A motor drive sits in the open on the side of a robot's arm base and needs a cover, 40 a year.

The drive is mounted on a flat metal plate, 96 wide and 80 high. Measure from the plate's centre and outer face. The drive's body is 50 × 38 mm and stands 30 mm high; its mounting ears reach 70 mm across. Its plugs point outward, and the leads bend back to a slot in the plate, 62 × 14 mm, centred 25 mm below the middle. Allow at least 15 mm beyond the drive for plugs and bends.

The plate has M4 threads at x ±42, y ±35 for holding the cover. Two M3 screws are also wanted in the outer face, at (−23, 17) and (23, −17).

It gets rain, mud and the odd knock, but carries no load. Keep it light.

The box is hollow, tapered and made 40 times a year, which suits printing in PA12 powder: no mould, and no need for draft or a constant section.

It starts at the plate's full 96 × 80 mm and narrows to 86 × 78 mm over 42 mm, with walls of 2.5 mm. A 4 mm thick face follows, then a raised panel. The room inside is 49 mm deep at the panel, which leaves 19 mm above the drive for plugs and bends, and 15 mm under the two bosses.

The four corners are cut off. Long M4 screws stand free there, outside the walls, and clamp the box by its face. No screw hole enters the inside, so none needs sealing, and the walls are pressed evenly onto the plate. That alone wouldn't keep rain out, since a printed rim doesn't seal on bare metal, so a 2 mm bead of neutral-cure silicone goes all round when the box is fitted. It must be cut, and laid afresh, each time the box comes off.

The panel has a sunk field, 2 mm deep. Behind it two bosses of 9 mm take brass M3 inserts, because threads cut in nylon wear out. Bosses 10 mm long, for inserts of 6 mm, would end only 12 mm above the drive's corners, 3 mm short of the 15 mm asked. So they are 7 mm long, with inserts 4 mm long in holes 5.5 mm deep, and the screws may reach in no more than 5 mm.

The part in CadQuery (millimetres):

```python
"""Drive box. Tapers from the drive's plate out to its own face plate; four long screws stand free at its corners. Its rim is bedded in sealant."""

import cadquery as cq

DRIVE_BOX_SCREWS = [(a, b) for a in (-42, 42) for b in (-35, 35)]
PANEL_SCREWS = [(-23, 17), (23, -17)]
CLEARANCE = {2.5: 2.9, 3: 3.4, 4: 4.5, 5: 5.5, 6: 6.6}
INSERTS = {3: 4, 4: 8}  # thread: length


def at_z(z):
    return cq.Workplane("XY", origin=(0, 0, z))


def pad(width, height, radius):
    return cq.Sketch().rect(width, height).vertices().fillet(radius)


def insert_holes(z, spots, d):
    """For brass heat-set inserts."""
    return at_z(z).pushPoints(spots).circle((d + 1) / 2).extrude(-(INSERTS[d] + 1.5))


def section(width, height, corner):
    a, b = width / 2, height / 2
    points = [(a, corner - b), (a, b - corner), (a - corner, b), (corner - a, b), (-a, b - corner), (-a, corner - b), (corner - a, -b), (a - corner, -b)]
    return cq.Sketch().polygon(points + points[:1])


def loft(z, lower, upper, height):
    return at_z(z).placeSketch(lower, upper.moved(cq.Location(cq.Vector(0, 0, height)))).loft()


piece = (
    loft(0, section(96, 80, 16), section(86, 78, 11), 42)
    .union(at_z(42).placeSketch(pad(94, 80, 4)).extrude(4))
    .union(loft(46, pad(72, 60, 4), pad(66, 54, 3), 8))
    .cut(at_z(52).placeSketch(pad(56, 44, 3)).extrude(2))
    .cut(loft(0, section(91, 75, 15), section(81, 73, 10), 42))
    .cut(at_z(42).placeSketch(pad(62, 50, 3)).extrude(7))
    .cut(at_z(46).pushPoints(DRIVE_BOX_SCREWS).circle(CLEARANCE[4] / 2).extrude(-4))
    .union(at_z(52).pushPoints(PANEL_SCREWS).circle(4.5).extrude(-7))  # ends 15 above the drive
    .cut(insert_holes(52, PANEL_SCREWS, 3))
)

result = piece
```
